Last gear in the drive of a robot vacuum's wheel; it turns the wheel's shaft.

- Driven by a 12-tooth pinion: module 0.7, 20 degrees, profile shift +0.3, face 5 mm, centre distance 19.95 mm. Measured from the collar's end face toward the cover, its teeth run from -0.6 to 4.4 mm.
- Ratio 3.75 to 1.
- Shaft: 6 mm with one flat, 5 mm across it. From a 7 mm collar the flat runs 4.6 mm to the shaft's end; a cover stands 5 mm from the collar.
- Torque 0.25 N m running, 0.9 N m with the wheel blocked, both ways; about 80 rpm.
- Closed gearbox; the robot lives for years of daily runs.
- Two per robot, 120,000 a year.

The ratio asks for 45 teeth. With a shift of -0.3 they match the pinion at the standard centre distance. A blocked wheel loads them with 0.9 N m / 15.75 mm = 57 N. On a 4 mm face that is about 50 MPa of bending, too much for a plastic gear over years. Cut steel would do, but at 120,000 a year pressing and sintering gives the teeth, bore and flat in one stroke. Hardening follows.

The press wants a plain shape along one axis: a solid disc 4 mm thick and a hub 12 mm across that adds 0.6 mm, so the bore uses the whole flat of 4.6 mm and stays 0.4 mm off the cover.

Hardening moves the bore a little, so a press fit would be a gamble. I make it 6.1 mm, with 0.04 mm of play at the flat. The flat carries the torque and retaining compound fills the gap, which stops it knocking when the drive reverses.

CAD program (CadQuery, mm):

```python
"""Wheel gear. The bore has room for what the quench moves it; the shaft's flat drives, and retaining compound takes up the play."""

from math import acos, cos, pi, radians, sin, sqrt, tan
import cadquery as cq

MODULE = 0.7
WHEEL_N = 45
SHAFT_D = 6
SHAFT_FLAT = 5


def peg(d, z0, z1, draft=0):
    """A round of diameter d at z0 that runs to z1, narrowing by draft."""
    high = z1 - z0
    return cq.Workplane(obj=cq.Solid.makeCone(d / 2, d / 2 - high * tan(radians(draft)), high, cq.Vector(0, 0, z0)))


def d_bore(floor, mouth, grip=0.05):
    """A bore for the 6 mm shaft with its flat. A positive grip makes it a press fit; a negative one, as here, leaves play."""
    r = (SHAFT_D - grip) / 2
    flat = SHAFT_FLAT - SHAFT_D / 2 - 0.4 * grip
    y = sqrt(r**2 - flat**2)
    return (
        cq.Workplane("XY", origin=(0, 0, floor))
        .moveTo(flat, -y)
        .lineTo(flat, y)
        .threePointArc((-r, 0), (flat, -y))
        .close()
        .extrude(mouth - floor)
    )


def teeth(count, shift):
    """Involute teeth of 20 degrees, one of them on +x."""
    pitch, press = MODULE * count / 2, radians(20)
    base, tip, root = pitch * cos(press), pitch + MODULE * (1 + shift), pitch - MODULE * (1.25 - shift)
    involute = lambda a: tan(a) - a
    half = lambda r: (MODULE * (pi / 2 + 2 * shift * tan(press)) - 0.06) / (2 * pitch) + involute(press) - involute(acos(base / r))
    start = base + 0.01
    radii = [start + (tip - start) * f for f in (0, 0.15, 0.4, 0.7, 1)]
    at = lambda r, a: (r * cos(a), r * sin(a))
    step = 2 * pi / count
    profile = cq.Workplane("XY").moveTo(*at(start, -half(start)))
    for k in range(count):
        mid = k * step
        profile = (
            profile.spline([at(r, mid - half(r)) for r in radii[1:]], includeCurrent=True)
            .lineTo(*at(tip, mid + half(tip)))
            .spline([at(r, mid + half(r)) for r in radii[-2::-1]], includeCurrent=True)
            .threePointArc(at(root, mid + step / 2), at(start, mid + step - half(start)))
        )
    return profile.close()


result = (
    teeth(WHEEL_N, -0.3)
    .extrude(4)
    .union(peg(12, 4, 4.6, draft=10))
    .cut(d_bore(0, 4.6, grip=-0.1))
)
```
